Fitters stand on a small platform at the end of a gantry beam, about 4.6 m up. This part is its floor. Datum: the middle of the platform.

- It lies on a welded frame of 60 mm wide tubes, 950 x 2,700 mm outside.
- Two long tubes run along the edges. Cross tubes are centred at y = −1,320, −180, 570 and 1,320, so the largest opening is 830 x 1,080 mm.
- Guard posts, 42 mm in diameter, stand on it within 440 mm of the middle in x and 1,329 mm in y, near the frame's edges.
- Load: 2 kN/m², for people and tools.
- Nothing may fall through onto the work below.
- The platform travels with the gantry; 20 a year.

Because tools mustn't drop through, the floor is a closed plate and not a grating. One piece of 950 x 2,700 mm covers the frame without a joint, and its edges lie flush with the tubes.

I take 5 mm S235. Counting only the short span of the largest opening, the bending stress is 6 x (0.002 x 830² / 8) / 5² = 41 MPa, and the middle sinks less than 6 mm. The cross tubes help, so the true figures are lower. The plate weighs about 100 kg, and the flats that stand on it 24 kg.

It is laser-cut with no holes: it is welded to the long tubes, and the guard posts are welded on top, close to the frame. The cut edges are broken, since hands meet them. The surface is plain, so it will need a non-slip paint.

A flat plate alone would keep tools from falling through, but not over its edges: the guard's lowest bar leaves about 200 mm open above it, so a tool could be kicked onto someone below. Toe boards, flats of 100 x 5 mm on edge, therefore run along both short sides and the long side away from the beam. They stand 8 mm inside the posts, clear of the posts' welds.

The long side toward the beam has gaps too, with a drop behind them: 34 mm high under the lid on the beam's end, from y = −1,350 to −150, and 85 mm high under the end of the walkway, from y = −150 to 1,350. Between the toe boards, 5 mm flats close them, 40 and 90 mm high, on edge against the lid and the walkway and level with their tops. The walkway reaches 32.5 mm over the floor, so a short flat, 90 mm high too, closes the corner between the two.

All these flats are welded to the plate last, when the platform is on the beam and the posts are welded all round.

The lid itself is 100 mm wide and open at both ends, with a drop beyond them. I ask its designer for a 5 mm flat on each: 100 mm high at y = −1,300, where it meets the end of the toe board and leaves no gap beside it, and 50 mm high against the walkway at y = −150.

The model, in FreeCAD:

```python
"""End deck, with the flats that keep tools on it."""

import FreeCAD as App
import Part
from FreeCAD import Vector

DECK_PLATE_T = 5
END_DECK_W = 950
END_DECK_L = 2700
FLAT_T = 5
TOE_H = 100
TOE_X, TOE_Y = 411, 1300  # outer faces of the toe boards, 8 inside the guard posts
LID_FLAT_H, WALK_FLAT_H = 40, 90  # up to the tops of the beam's lid and of the walkway
WALK_END, WALK_SIDE = -442.5, -150  # the walkway's end over the deck, and its side next to the lid; the beam lies toward -x

edge = -END_DECK_W / 2
flats = (  # on edge on the plate: x from and to, y from and to, height
    (edge, TOE_X, -TOE_Y, FLAT_T - TOE_Y, TOE_H),
    (WALK_END, TOE_X, TOE_Y - FLAT_T, TOE_Y, TOE_H),
    (TOE_X - FLAT_T, TOE_X, -TOE_Y, TOE_Y, TOE_H),
    (edge, edge + FLAT_T, -TOE_Y, WALK_SIDE, LID_FLAT_H),
    (edge, WALK_END + FLAT_T, WALK_SIDE - FLAT_T, WALK_SIDE, WALK_FLAT_H),  # closes the corner
    (WALK_END, WALK_END + FLAT_T, WALK_SIDE - FLAT_T, TOE_Y, WALK_FLAT_H),
)

plate = Part.makeBox(END_DECK_W, END_DECK_L, DECK_PLATE_T, Vector(edge, -END_DECK_L / 2, 0))
boards = [
    Part.makeBox(x1 - x0, y1 - y0, height, Vector(x0, y0, DECK_PLATE_T))
    for x0, x1, y0, y1, height in flats
]

result = plate.multiFuse(boards).removeSplitter()
Part.show(result)
```
